- Stops a robot joint's motor when power fails: it rises into the path of a spoked steel star.
- Heights from the mouth of its guide, a 4 mm reamed bore, 18 mm deep, in cast aluminium.
- The star is 1.5 mm thick, from 3.5 to 5 mm. Its spokes' tips pass 1.8 mm from the bore's axis.
- With power on, a plunger from above holds the pin down; the plunger's end is then at 9 mm. With power off, a 3.5 mm spring from below lifts the pin by 3 mm. The spring's top is at −17 mm when pressed.
- The spring gives only about 0.4 N, so the pin must slide freely.
- A spoke strikes sideways with up to 730 N.
- 9,000 a year.

A plain 4 mm pin would overlap the spokes by only 0.2 mm. So a 9 mm head sits on the stem and catches them by 2.7 mm. Held down, it ends 1 mm under the star; lifted, it spans 3.3 to 5.5 mm and covers the star's whole thickness.

Above the head only a 2.5 mm spigot reaches the plunger. It stays in the star's plane when the pin is down, and the spokes pass it with 0.55 mm to spare.

The stem is 3.96 mm across and 17 mm long, so 14 mm stay guided when it is up. A 730 N blow acts 4.25 mm above the bore: 3,100 N mm on a section modulus of 6.1 mm³, or about 510 MPa. C45 hardened to 48 HRC stands that.

The pin is turned, hardened, then ground on the stem, because the spring is too weak to overcome a rough one.

The part in FreeCAD (millimetres):

```python
"""Brake pin."""

import FreeCAD as App
import Part
from FreeCAD import Vector

PLAY = 0.02
LEAD_IN = 0.5
EDGE = 0.3
STAR_FOOT = 3.5
PIN_D, PIN_STEM, PIN_HEAD_R, PIN_TOP = 4, 17, 4.5, 9
PIN_R = PIN_D / 2 - PLAY


def broken(corners):
    """The points of an outline (r, z); a third number breaks that corner by a chamfer."""
    points = []
    for before, corner, after in zip(corners[-1:] + corners[:-1], corners, corners[1:] + corners[:1]):
        here = Vector(corner[0], 0, corner[1])
        if len(corner) > 2:
            for p in (before, after):
                points.append(here + (Vector(p[0], 0, p[1]) - here).normalize() * corner[2])
        else:
            points.append(here)
    return points


def section(corners):
    points = broken(corners)
    return Part.Face(Part.makePolygon(points + points[:1]))


def turned(corners):
    """A round piece: its half section revolved."""
    return section(corners).revolve(Vector(0, 0, 0), Vector(0, 0, 1), 360)


BRAKE_PIN_SECTION = [  # the head stands in the star's plane when the solenoid lets go
    (0, -PIN_STEM), (PIN_R, -PIN_STEM, 0.2), (PIN_R, EDGE), (PIN_HEAD_R, EDGE), (PIN_HEAD_R, STAR_FOOT - 1, EDGE),
    (1.25, STAR_FOOT - 1, LEAD_IN), (1.25, PIN_TOP, 0.2), (0, PIN_TOP),
]

result = turned(BRAKE_PIN_SECTION)
Part.show(result)
```
